- Leads a camera's cable from its case down through the deck of a duct crawler, and centres the case on the deck while it is screwed on.
- Heights from the deck's top face:
  - deck: 15 mm hole, down to −3 mm;
  - case: 15 mm bore, up to the camera's room at 21 mm; at its foot a recess, 17.5 mm in diameter and 1.6 mm high.
- The cable's plug, 9.8 x 4.5 mm, must pass through ready wired.
- Case and deck close metal on metal over an O-ring; nothing may hold them apart.
- It must not drop out, and no sharp metal edge may touch the cable, which moves when the camera is drawn out for service.
- No load beyond locating a case of 0.3 kg. Dry inside the seal.
- 120 a year.

Acetal is smooth and soft enough for a cable to slide over, and it turns in one go from bar.

The plug's diagonal is √(9.8² + 4.5²) = 10.8 mm, so the bore is 12 mm. The outside is 14.9 mm, an easy fit in both 15 mm holes, which leaves a wall of 1.45 mm.

One tube fills both holes and so brings case and deck into line. It reaches from the deck's lower face at −3 mm to 21.5 mm, half a millimetre into the camera's room. The case's metal edge is then covered where the cable bends away.

A collar of 17 mm, 1.5 mm high, sits in the case's recess. The deck shuts it in, so it needs no glue or screw. It is 0.1 mm lower than the recess and can't hold the sealed joint open. The upper end is chamfered to enter the case.

CAD program (build123d, mm):

```python
"""Cable bush."""

from build123d import *

LEAD = 0.3  # lead-in chamfer of seats and spigots
FRAME_Z, FRAME_H = 37, 29  # middle and height of side plates and walls
SHEET_T = 3
DECK_Z = FRAME_Z + FRAME_H / 2
DECK_TOP = DECK_Z + SHEET_T
CAMERA_Z = 92.5
BODY = 48
ROOM_H = 34
LEAD_HOLE = 12
SLEEVE_D = 15
SLEEVE_PLAY = 0.1
SLEEVE_HEAD_D = 17
SLEEVE_HEAD_T = 1.5
PLINTH_H = CAMERA_Z - BODY / 2 - DECK_TOP
ROOM_FLOOR = (BODY - ROOM_H) / 2


def section(points):
    """Half section of a round piece, from (radius, z) corners."""
    with BuildSketch(Plane.XZ) as sketch:
        with BuildLine():
            Polyline(*points, close=True)
        make_face()
    return sketch.sketch


SLEEVE_L, SLEEVE_TAIL, SLEEVE_R = PLINTH_H + ROOM_FLOOR + 0.5, SHEET_T, (SLEEVE_D - SLEEVE_PLAY) / 2
SLEEVE_OUTLINE = [(SLEEVE_R - LEAD, SLEEVE_L), (SLEEVE_R, SLEEVE_L - LEAD), (SLEEVE_R, SLEEVE_HEAD_T), (SLEEVE_HEAD_D / 2, SLEEVE_HEAD_T),
                  (SLEEVE_HEAD_D / 2, 0), (SLEEVE_R, 0), (SLEEVE_R, -SLEEVE_TAIL)]
points = [(LEAD_HOLE / 2, SLEEVE_L), *SLEEVE_OUTLINE, (LEAD_HOLE / 2, -SLEEVE_TAIL)]

with BuildPart() as piece:
    revolve(section(points), Axis.Z)

result = piece.part
```
